Underneath the centre plug of a tweeter we need a piece that clamps the diaphragm's inner rim and roofs the inner half of the air chamber. Datum: the foil's upper face.

- The foil has a 10 mm bore and is clamped out to 16 mm. Beyond, it moves and needs 0.3 mm of air; it is flat to 11.3 mm radius, then slopes down by 0.4 mm in 1.3 mm.
- Below the foil a fixed ring with a 7.8 mm bore, 4.5 mm deep and chamfered 0.4 mm at its mouth, centres this piece.
- A hollow plastic cap is glued on top. Its rim lies 1.5 mm up, 24 mm outside and 20 mm inside.
- A steel M3 screw comes up the axis to 6.15 mm above the datum. It is tightened to 0.2 N m and undone at each repair.

Parts here reach 80 °C. Make 20,000 a year.

Repeated tightening rules out a thread cut in plastic, so a brass M3 insert, 6 mm long, is set hot into a boss. The screw reaches 5.1 mm into it. The boss is 9.2 mm across, twice the insert's knurl, so that it does not split. Its top stands 7 mm up, and the hole is 4 mm wide with 3.4 mm below for the screw.

The torque gives 0.2 / (0.2 × 0.003) = 330 N, or 3 MPa on the rim. PBT-GF30 resists creep better than an unfilled plastic under that load at 80 °C.

A spigot of 7.6 x 3 mm centres the piece with 0.1 mm a side. The clamping face is flat to 15.6 mm. A 1.2 mm radius and a ramp then lift the roof to 0.3 mm, and it slopes down with the foil. Over the ramp, out to 17.8 mm, there is less than 0.3 mm of air, but beside its clamp the foil hardly moves: it lifts under 0.1 mm at the ramp's end when its sloping part lifts 0.3 mm.

The disc is 24 mm across, flush with the cap, and a 19.8 mm register up to 3 mm centres the cap for gluing.

The model, in CadQuery:

```python
"""Bullet base. Clamps the foil's inner rim, at 3 MPa, and roofs the inner half of the chamber; the screw draws the insert into its boss."""

from math import radians, tan
import cadquery as cq

WALL = 2
DRAFT = 1
PLAY = 0.2
LEAD_IN = 0.4
EDGE_R = 0.4
M3_CLEAR = 3.4
INSERT_D = 4
COIL_D = 25.8
FOIL = 0.05
FREE_IN_D = 16
V_W = 3.2
V_TIP_W = 0.6
V_DEPTH = 0.4
RAMP_R = 1.2
CHAMBER = 0.3
RAMP = 0.9
V_R = (COIL_D - FOIL) / 2
BULLET_D = 24
SPIGOT_D, SPIGOT_L, RIM_H, REGISTER_H, INSERT_BOSS_D, INSERT_BOSS_H = 7.6, 3, 1.5, 3, 9.2, 7


def lean(height, angle=DRAFT):
    return height * tan(radians(angle))


def nearest(x, y):
    return cq.selectors.NearestToPointSelector((x, y, 0))


def chamber_wall(rim_d, end_d, air=CHAMBER):
    """Points that follow half the diaphragm at a distance, from a clamped rim toward the tip of the V."""
    way = 1 if rim_d > end_d else -1
    shoulder = V_R + way * V_W / 2
    drop = abs(shoulder - end_d / 2) * 2 * V_DEPTH / (V_W - V_TIP_W)
    return [(rim_d / 2, 0), (rim_d / 2 - way * RAMP, air), (shoulder, air), (end_d / 2, air - drop)]


spigot, boss, register = SPIGOT_D / 2, INSERT_BOSS_D / 2, (BULLET_D - PLAY) / 2 - WALL
section = (
    cq.Sketch()
    .polygon([
        (0, -SPIGOT_L), (spigot, -SPIGOT_L), (spigot, 0), *chamber_wall(FREE_IN_D, BULLET_D),
        (BULLET_D / 2, RIM_H), (register, RIM_H), (register, REGISTER_H),
        (boss + lean(INSERT_BOSS_H - REGISTER_H), REGISTER_H), (boss, INSERT_BOSS_H), (0, INSERT_BOSS_H),
        (0, -SPIGOT_L),
    ])
    .vertices(nearest(spigot, -SPIGOT_L)).chamfer(LEAD_IN).reset()
    .vertices(nearest(FREE_IN_D / 2, 0)).fillet(RAMP_R).reset()
    .vertices(nearest(spigot, 0)).fillet(EDGE_R).reset()
    .vertices(nearest(boss, REGISTER_H)).fillet(EDGE_R).reset()
)
base = (
    cq.Workplane("XZ")
    .placeSketch(section)
    .revolve(360, (0, 0, 0), (0, 1, 0))
    .faces(">Z").workplane(origin=(0, 0, 0))
    .cboreHole(M3_CLEAR, INSERT_D, INSERT_BOSS_H)
)

result = base
```
